Between a drone motor and its propeller sits a washer that closes a split collet on the shaft and drives the propeller. Heights are from the collet's lower face. The collet is 8 mm in diameter for the first 1 mm, then tapers at 10 degrees a side to a 5 mm stud.

The propeller's nylon hub, 15 mm across with a 9 mm recess in its underside, rests on the washer at 10 mm height. The motor's rotor is 0.5 mm below the datum and must not be touched, even as the parts draw together. A nut above the propeller clamps the stack with about 160 N; the propeller takes 0.07 N m at 9,300 rpm. The yearly need is 18,000.

Everything here is round, so the washer is turned from 6061-T6 bar, with the taper bored from the same end as the nose.

The bore follows the collet's 10 degrees, from 7.47 mm at the underside to 5.2 mm, which gives 6.4 mm of contact. Above that it runs straight at 5.2 mm and clears the stud. The collet lets go by itself only if friction is below tan 10° = 0.18. Collet and washer are both bare aluminium, which has about 0.3 even when greased, a friction angle of 17 degrees, and more when dry. So the collet can stay stuck when the nut is undone. A small puller then frees it, with its jaws under the washer and its screw on the end of the stud, so that the motor's bearings take no load.

The washer starts at 2.5 mm height and is 7.5 mm tall, which leaves 3 mm to the rotor for drawing up. Its upper face is 13 mm across. Inside its broken edge it bears on the hub between 9 and 12.4 mm diameter. Clamping presses the nylon there at 160 / 57 = 2.8 MPa, and friction on that face alone holds about 160 x 0.15 x 5.3 = 127 N mm. Below, the outside narrows to 10 mm, still 1.3 mm of wall round the widest part of the taper.

CAD program (FreeCAD, mm):

```python
"""Drive washer, drawn from its underside, which is 2.5 mm above the collet's lower face."""

from math import radians, tan
import FreeCAD as App
import Part
from FreeCAD import Vector

MOTOR_H = 27
EDGE = 0.3  # broken edge of the upper face
COLLET_Z = MOTOR_H + 0.5
COLLET_D = 8
COLLET_LAND = 1
COLLET_TAPER = 10
DRIVER_Z, DRIVER_H, DRIVER_D, DRIVER_BORE, DRIVER_NOSE_D, DRIVER_RIM = COLLET_Z + 2.5, 7.5, 13, 5.2, 10, 4


def revolved(profile):
    """The solid of a profile of (radius, z) about Z."""
    points = [Vector(radius, 0, z) for radius, z in profile]
    face = Part.Face(Part.makePolygon(points + points[:1]))
    return face.revolve(Vector(0, 0, 0), Vector(0, 0, 1), 360)


def collet_radius(z):
    """Radius of the taper at a height above the collet's mouth."""
    return COLLET_D / 2 - (z - COLLET_LAND) * tan(radians(COLLET_TAPER))


def taper_height(diameter):
    return COLLET_LAND + (COLLET_D - diameter) / 2 / tan(radians(COLLET_TAPER))


r, up = DRIVER_D / 2, DRIVER_Z - COLLET_Z
washer = revolved([(collet_radius(up), 0), (DRIVER_NOSE_D / 2, 0), (r, DRIVER_H - DRIVER_RIM), (r, DRIVER_H - EDGE), (r - EDGE, DRIVER_H), (DRIVER_BORE / 2, DRIVER_H),
                   (DRIVER_BORE / 2, taper_height(DRIVER_BORE) - up)])

result = washer
Part.show(result)
```
